Removable cover for a gauge's camera head, closing the top and one long side against dust and stray light. That side is the left one, looking from the lens end to the rear. Distances are from the lens end and from the head's foot.

- The frame is 175 mm long, 65 mm wide and 111 mm high, open between a 12 mm wall at each end. Its upper rear corner is rounded to 8 mm.
- Its long top edge on this side is rounded to 2 mm.
- M3 threads on this side, as length and height: (6, 101), (169, 93), (7, 22).
- The floor is 12 mm thick, and a solid gusset fills the lower rear corner, sloping from (131, 12) to (163, 38).
- A separate 1.5 mm plate closes the other side, flush with the frame's top; its upper edge must be covered.
- No load but handling. Sixty a year.

One sheet of 1.5 mm 5052-H32, laser cut and bent once, covers both faces; this alloy folds without cracking at a 1.5 mm inside radius. That bend clears the frame's 2 mm edge.

I leave the far side to its own plate. A U-shape 68 mm wide with legs about 100 mm deep would strike an ordinary punch at the second bend.

The top lies on both end walls and is 68 mm wide, so it laps the other plate's edge. It stops 8 mm before the rear, where the frame's rounding starts.

The side reaches down to 10 mm, lapping the floor by 2 mm. Its lower rear corner is cut off at a slant, 40 x 35 mm, since the gusset closes the head there. Three 3.4 mm holes take the M3 screws, all in the side, so the top stays plain. The hood is anodised.

The model, in FreeCAD:

```python
"""Receiver hood."""

import FreeCAD as App
import Part
from FreeCAD import Vector
from math import sqrt

RIGHT = Vector(1, 0, 0)
REAR = Vector(0, 1, 0)
CLEAR = {3: 3.4, 4: 4.5, 5: 5.5, 6: 6.6, 8: 9}
SHEET = 1.5
HEAD_W = 68
HEAD_WALL = 12
RECEIVER_L = 175
RECEIVER_H = 111
HEAD_NOSE_R = 8
HOOD_SKIRT = 10
HOOD_CORNER = (40, 35)


def hood_screws(length, high):
    return [(HEAD_WALL / 2, high - 10), (length - HEAD_WALL / 2, high - 18), (HEAD_WALL / 2 + 1, 22)]


def folded_top(length, y, far, side, t):
    """The top sheet from far to y with its bend down the side; inside radius t."""
    def bend(r):
        return Vector(0, y + side * r / sqrt(2), 2 * t - r / sqrt(2))

    a, b = Vector(0, far, 0), Vector(0, y, 0)
    c, d = Vector(0, y + side * 2 * t, 2 * t), Vector(0, y + side * t, 2 * t)
    e, f = Vector(0, y, t), Vector(0, far, t)
    section = Part.Wire([
        Part.makeLine(a, b),
        Part.Arc(b, bend(2 * t), c).toShape(),
        Part.makeLine(c, d),
        Part.Arc(d, bend(t), e).toShape(),
        Part.makeLine(e, f),
        Part.makeLine(f, a),
    ])
    return Part.Face(section).extrude(RIGHT * length)


def head_skin(length, top):
    """The side view of a head's covers, cut away at the gusset."""
    end, (run, rise) = length - SHEET, HOOD_CORNER
    return [(0, HOOD_SKIRT), (end - run, HOOD_SKIRT), (end, HOOD_SKIRT + rise), (end, top), (0, top)]


def head_hood(length, high, side):
    """Top and one side of a head; z = 0 is its top and z points down. One sheet over both sides is too deep for the brake"""
    y, end = HEAD_W / 2 - 2 * SHEET, length - HEAD_NOSE_R
    top = folded_top(end, side * y, -side * HEAD_W / 2, side, SHEET)

    outer = side * HEAD_W / 2
    points = [Vector(x, outer, high + SHEET - z) for x, z in head_skin(length, high - SHEET)]
    skin = Part.Face(Part.makePolygon(points + points[:1])).extrude(REAR * (-side * SHEET))
    # rounded inside the frame's nose
    corner = Vector(length - SHEET, outer - side * SHEET / 2, 2 * SHEET)
    nose = [e for e in skin.Edges if e.CenterOfMass.distanceToPoint(corner) < 0.01]
    skin = skin.makeFillet(HEAD_NOSE_R - SHEET, nose)

    hood = top.fuse(skin).removeSplitter()
    holes = [
        Part.makeCylinder(CLEAR[3] / 2, 2 * HEAD_W, Vector(x, -HEAD_W, high + SHEET - z), REAR)
        for x, z in hood_screws(length, high)
    ]
    return hood.cut(holes)


def make_receiver_hood():
    return head_hood(RECEIVER_L, RECEIVER_H, -1)


result = make_receiver_hood()
Part.show(result)
```
